A moulded HDPE tank for crop spray can't be moulded with an accurate thread, so its filler cap needs a separate collar, 200 a year. The tank ends in a flat land, 104 mm across, with a 94 mm hole through its 2.5 mm wall. Heights count from that land. The cap has an internal thread, 106 mm with a 3 mm pitch, from 1 to 13 mm up, and its ceiling is at 19 mm. Under the ceiling lies a sponge gasket, 3 mm thick and 90 mm inside, to be squeezed to 2 mm by hand. The joint with the tank must be permanent and tight against splashing chemicals, and the opening at least 75 mm wide.

Only the same plastic welds reliably to the tank, so the collar is HDPE, turned and then spun into place. Being round, it suits both steps.

A spigot of 93.8 mm, as deep as the 2.5 mm wall, centres it in the 94 mm hole with 0.1 mm all round. The shoulder above it is welded to the land.

The collar rises 17 mm. With the cap's ceiling at 19 mm, that leaves the 2 mm to which the gasket is squeezed. The outside is 106 mm, for the cap's thread, and the bore 88 mm. This gives a wide opening and a 9 mm wall, less the thread's depth.

A 2 mm chamfer leads the cap on. It leaves a flat top out to 102 mm, so the gasket seals on a band 6 mm wide. The spigot's end has a 1 mm chamfer to find the hole.

The part in CadQuery (millimetres):

```python
"""Neck ring. Carries the cap's thread; its welding face lies at z = 0."""

import cadquery as cq

TANK_WALL = 2.5
CAP_H = 21
CAP_WALL = 3
RING_D = 106
RING_BORE = 88
NECK_HOLE = 94
GASKET_SET = 2
RING_TOP, NECK_TOP = -CAP_WALL - GASKET_SET, -CAP_H - 1  # below the cap's top
WELD_PLAY, FITTING_EDGE = 0.2, 1  # the ring is spin-welded into the tank's hole; the play is on the diameter

neck = (
    cq.Workplane("XY")
    .circle(RING_D / 2)
    .extrude(RING_TOP - NECK_TOP)
    .faces(">Z")
    .edges()
    .chamfer(2 * FITTING_EDGE)
    .faces("<Z")
    .workplane()
    .circle((NECK_HOLE - WELD_PLAY) / 2)
    .extrude(TANK_WALL)
    .faces("<Z")
    .edges()
    .chamfer(FITTING_EDGE)
    .faces("<Z")
    .workplane()
    .hole(RING_BORE)
)

result = neck
```
